- A sliding catch inside the lock lever of a drone's folding arm. It snaps in when the lever is pressed shut, and a finger pulls it outward to let go.
- Datum: x along the lever, z up, lever shut.
- Lever: channel 10.2 mm wide, roof at z = 51, outer end at x = 72. Two 3 mm pins cross it at x = 44 and 68, z = 46.
- Fixed lip to catch under: x = 25.5 to 31, underside z = 42, top z = 47, with a sloping outer corner.
- Spring: 4.6 mm outside, 16 mm long when free and 13 mm as fitted, about 1 N/mm. It bears on the pin at x = 68 and pushes the catch toward −x.
- Load: 3 N m opening the lever, some 83 N at the lip.
- Vibration, grit and rain; 360 a year.

Everything the catch does happens in one plane, so it is a flat profile, milled from one side in 7075-T6 and 9.9 mm thick for a channel of 10.2.

Its nose reaches in to x = 27.5, which puts 3.5 mm under the lip with 0.2 mm of play. A 5 mm stroke therefore clears the lip by 1.5 mm. The nose's lower corner is bevelled at 45 degrees, so the lip pushes the catch back as the lever closes. At its root the nose is 4.8 mm high, and 83 N shears it at about 2 MPa.

Two slots, 3.1 mm wide, run on the lever's pins. The inner one guides the catch all the way, and its ends stop it. A window between them holds the spring against the outer pin; at full stroke it pushes back with some 8 N. The window opens into the outer slot, which is clear of its pin after 2.7 mm of stroke. From there the inner pin and the lever's roof guide the catch, and at full stroke its tail can droop by some 3 mm. At 3.5 mm of stroke, where the nose passes the lip, the droop can lift the nose by 0.4 mm, which is more than its 0.2 mm of play. As drawn, the nose can then stop against the lip's face and fail to snap in. Its upper corner must get a bevel of 0.5 mm at 45 degrees, which leads it under the lip and leaves 3 mm of hold. The tail runs on to x = 112, 40 mm past the lever, with a hollow below for the finger.

The part in build123d (millimetres):

```python
"""Lock catch."""

from build123d import *

FINE_CORNER = 1.6
GUIDE_D = 3
CATCH_W, CATCH_TRAVEL = 9.9, 5
CATCH_OUTLINE = [(27.5, 41.8), (27.5, 40.5), (31, 37), (36, 37), (40, 41), (77, 41), (80, 37.5), (86, 37.5), (90, 43), (95, 43), (103, 38.5), (112, 41), (112, 44), (104, 42.5), (94, 50.8), (33, 50.8), (33, 41.8)]
GUIDE_X, GUIDE_Z, GUIDE_PLAY = (44, 68), 46, 0.1
SPRING_D = 4.6
SPRING_L = 13
WINDOW_CORNER = 1.3
SPRING_FROM = GUIDE_X[1] - GUIDE_D / 2 - SPRING_L


def outline(points):
    """A polygon through these points, in the sketch that is being built."""
    area = sum(a[0] * b[1] - a[1] * b[0] for a, b in zip(points, [*points[1:], points[0]]))
    Polygon(*(points if area > 0 else points[::-1]), align=None)


def near(sketch, *points):
    """The sketch's corners that lie closest to these points."""
    return [sketch.vertices().sort_by_distance((*p, 0))[0] for p in points]


with BuildPart() as catch:
    with BuildSketch(Plane.XZ) as side:
        outline(CATCH_OUTLINE)
        fillet(near(side, CATCH_OUTLINE[-1]), FINE_CORNER)
        fillet(near(side, *[CATCH_OUTLINE[i] for i in (4, 5, 8, 9, 13)]), FINE_CORNER)
        with Locations((SPRING_FROM, GUIDE_Z)):  # the spring's window
            RectangleRounded(SPRING_L + 0.3, SPRING_D + 2 * WINDOW_CORNER, WINDOW_CORNER, align=(Align.MIN, Align.CENTER), mode=Mode.SUBTRACT)
        with Locations(*[(x - CATCH_TRAVEL / 2, GUIDE_Z) for x in GUIDE_X]):  # a slot for each guide pin; the ends of the inner one stop the catch, and the outer one opens into the window
            SlotCenterToCenter(CATCH_TRAVEL - GUIDE_PLAY, GUIDE_D + GUIDE_PLAY, mode=Mode.SUBTRACT)
    extrude(amount=CATCH_W / 2, both=True)

result = catch.part
```
